In a transfer switch, this cam pushes a breaker's arm back to off and holds it there while the other breaker closes. Heights are from the ball's centre when off.

- Balls: 5.5 mm steel, ±27.5 mm across and 6.8 mm toward the load, on 8.2 mm arms 34° below level when off. A held arm may rise 7° at most.
- Lower cam: its 17 mm hub ends at 3.55 mm, with a locating key 2.4 mm wide and 2 mm high, 5.6 to 7.8 mm from the axis. It lifts a ball 9.2 mm, between 7.9 and 26.2 mm from the axis toward its hump, a quarter turn clockwise from the key.
- Spindle: 10 mm hexagon.
- Cover: 17.9 mm hole, from 26.1 to 28.1 mm.
- Handle: sits at 28.8 mm, one way only.
- Boards: 31.3 mm from the axis.

A hand may apply 2.35 N m, also against a welded contact. Greased, dry cabinet, 30,000 a year.

The 7° limit fixes the plate's height. Its flat lies 3.55 mm above the ball's centre, so the ball has 0.8 mm of play and the arm can rise about 6.5°.

The ramp runs from 16.5 to 0.5 mm from the axis. When it starts to push, the lower cam has already dropped more than 5 mm, so a toggle tipped past dead centre is free to fly open.

Against a welded contact, 2.35 N m at the ball's 28.3 mm radius is 83 N. The ball crosses the ramp at about 26°, which makes 83 / tan 26° = 170 N on the 3 mm plate. This is to be tested.

Greased acetal slides well on steel, and injection moulding forms plate and hub together. The plate is 61 mm across, 0.8 mm from the nearest board. The hub clears the cover by about 0.4 mm. A notch below and a key on top line up both cams and the handle.

CAD program (build123d, mm):

```python
"""Upper cam, about its axis. Here z counts from the switch's underside, 66.9 mm below the ball's centre when off."""

from math import radians, sin
from build123d import *

DRAFT = 0.5
CUT = Mode.SUBTRACT
DECK = 11
TOP = 95
HANDLE_Z = 95.7
HEX = 10
CAM_D, CAM_T, HUB_D, KEY = 61, 3, 17, (5.6, 7.8, 1.2, 2)  # by a key on each hub, cams and handle go together one way only
RETURN_RAMP = (0.5, 16.5)
TRACK_PLAY = 0.8  # the track stops short of off, and springs take the toggles on to their own stops
BALL_D = 5.5
LEVER = 8.2
SWING = 68
TOGGLE = Vector(-9, 60.5)
TOGGLE_Z = DECK + TOGGLE.Y
LIFT = 2 * LEVER * sin(radians(SWING / 2))
BALL_Z = TOGGLE_Z - LIFT / 2
HUMP = LIFT  # the whole swing, so that the links pass dead centre in spite of the drive's play
UPPER_CAM_Z = BALL_Z + BALL_D / 2 + TRACK_PLAY


def box(x0, x1, y0, y1, z0, z1, mode=Mode.ADD):
    with Locations(((x0 + x1) / 2, (y0 + y1) / 2, (z0 + z1) / 2)):
        Box(abs(x1 - x0), abs(y1 - y0), abs(z1 - z0), mode=mode)


def rods(d, z0, z1, *centres, mode=Mode.ADD):
    with Locations(*[Vector(c) + (0, 0, (z0 + z1) / 2) for c in centres or [(0, 0)]]):
        Cylinder(d / 2, abs(z1 - z0), mode=mode)


def key(z, mode=Mode.ADD):
    """The key on a cam's hub, or its notch in the piece above."""
    inner, outer, half, height = KEY
    play = 0.2 * (mode == CUT)
    box(inner - 5 * play, outer + play, -half - play, half + play, z, z + height + play, mode)


def cam_plate(ramp, above, thickness):
    """A disc with one face so far above the path of the balls: a flat, a ramp, and the hump under the handle's tip."""
    with BuildLine() as path:
        FilletPolyline((-CAM_D, BALL_Z + HUMP), (-ramp[1], BALL_Z + HUMP), (-ramp[0], BALL_Z), (CAM_D, BALL_Z), radius=4)
    track = path.wire().offset_2d(abs(above), side=Side.LEFT if above > 0 else Side.RIGHT, closed=False)
    with BuildPart() as plate:
        with BuildSketch(Plane.YZ):
            with BuildLine():
                add([track, track.moved(Pos(0, thickness))])
                for end in (0, 1):
                    Line(track @ end, track @ end + (0, thickness))
            make_face()
        extrude(amount=CAM_D, both=True)
        rods(CAM_D, 0, TOP, mode=Mode.INTERSECT)
    return plate.part


above = UPPER_CAM_Z - BALL_Z
with BuildPart() as foot:  # stands on the lower cam's hub
    with BuildSketch(Plane.XY.offset(UPPER_CAM_Z)):
        Circle(HUB_D / 2 + 0.5)
    extrude(amount=LIFT, taper=-DRAFT)
    add(cam_plate(RETURN_RAMP, above + 1, 2 * LIFT), mode=CUT)
with BuildPart() as cam:
    with BuildSketch(Plane.XY.offset(HANDLE_Z)):
        Circle(HUB_D / 2)
    extrude(amount=UPPER_CAM_Z - HANDLE_Z, taper=-DRAFT)
    add(cam_plate(RETURN_RAMP, above + 1, -2 * LIFT), mode=CUT)
    add(cam_plate(RETURN_RAMP, above, CAM_T))
    add(foot.part)
    with BuildSketch(Plane.XY.offset(HANDLE_Z)):
        RegularPolygon(HEX / 2 + 0.05, 6, major_radius=False, rotation=30)
    extrude(amount=UPPER_CAM_Z - 1 - HANDLE_Z, taper=-DRAFT, mode=CUT)
    key(UPPER_CAM_Z, CUT)
    key(HANDLE_Z)

result = cam.part
```
